A depth camera looks out through a window low in the front of an indoor delivery cart, and this part holds it steady on the cart's base plate. Taking as datum the point on the plate directly under the middle of the camera's back, the camera's centre is 92 mm up, its two M3 threads are 45 mm apart across the cart, and its plug leaves rearward from 32.5 to 43.5 mm to one side; the plate has two M4 threads 16 mm behind the datum and 30 mm apart, a computer stands 37 mm behind it, and on the side away from the plug a stay welded to the plate begins 30 mm out, from 7 to 31 mm behind the datum. The camera weighs 75 g and is 90 mm wide and 25 mm high, the cart shakes over joints and sills, and 150 are needed a year.

A light camera needs stiffness more than strength, and an angle of 2 mm steel sheet gives it with one bend. Laser cutting and bending need no tool of their own, and zinc plating is enough indoors.

The upright stands against the camera's back and ends 10 mm above its screws. It is 58 mm wide. That leaves nearly 5 mm of metal outside each camera hole and stops 3.5 mm short of the plug. On the other side the foot passes the stay by only 1 mm, so the stay's weld has to keep off that edge.

At 92 mm up, the upright and the foot as far as its screws give about 20 N/mm. The upright's own weight counts for about 33 g at that height. With the camera's 75 g that makes 108 g and puts the first bending frequency near 70 Hz, well above the cart's own shaking.

The foot runs 23 mm rearward, so its screws can be reached from above, behind the camera, and it stays 14 mm clear of the computer. The holes are 3.4 and 4.5 mm, which leaves a little play to aim the camera at its window.

The part in build123d (millimetres):

```python
"""Base camera bracket."""

from build123d import *

BASE_WINDOW_Z = 196
CASTOR_H = 100
BASE_T = 4
BASE_TOP = CASTOR_H + BASE_T
FORE = (-1, 0, 0)
CAMERA_PITCH = 45
BRACKET_T, BRACKET_W, BRACKET_FOOT, BASE_BRACKET_PITCH = 2, 58, 23, 30
BASE_CAMERA_X = -397  # its back
BASE_BRACKET_SCREW_X = BASE_CAMERA_X + 16
CLEAR = {3: 3.4, 4: 4.5, 5: 5.5, 6: 6.6, 8: 9, 10: 11}


def facing(point, z_dir, x_dir=None):
    return Location(Plane(origin=point, x_dir=x_dir, z_dir=z_dir))


def bent(path, t, r):
    """The section of a sheet t thick whose middle follows the path, with bends of inside radius r."""
    with BuildSketch() as section:
        with BuildLine():
            FilletPolyline(*path, radius=r + t / 2)
        trace(line_width=t)
    return section.sketch


SIDES = (-1, 1)
CAMERA_FEET = [(BASE_BRACKET_SCREW_X, s * BASE_BRACKET_PITCH / 2) for s in SIDES]
height = BASE_WINDOW_Z - BASE_TOP
screws = [(x - BASE_CAMERA_X, y) for x, y in CAMERA_FEET]
d = CLEAR[4]

t = BRACKET_T
with BuildPart() as bracket:
    with BuildSketch(Plane.XZ):
        add(bent([(BRACKET_FOOT, t / 2), (t / 2, t / 2), (t / 2, height + 10)], t, t))
    extrude(amount=BRACKET_W / 2, both=True)
    with Locations(*screws):
        Hole(d / 2)
    with Locations(*[facing((0, s * CAMERA_PITCH / 2, height), FORE) for s in SIDES]):
        Hole(CLEAR[3] / 2)

result = bracket.part
```
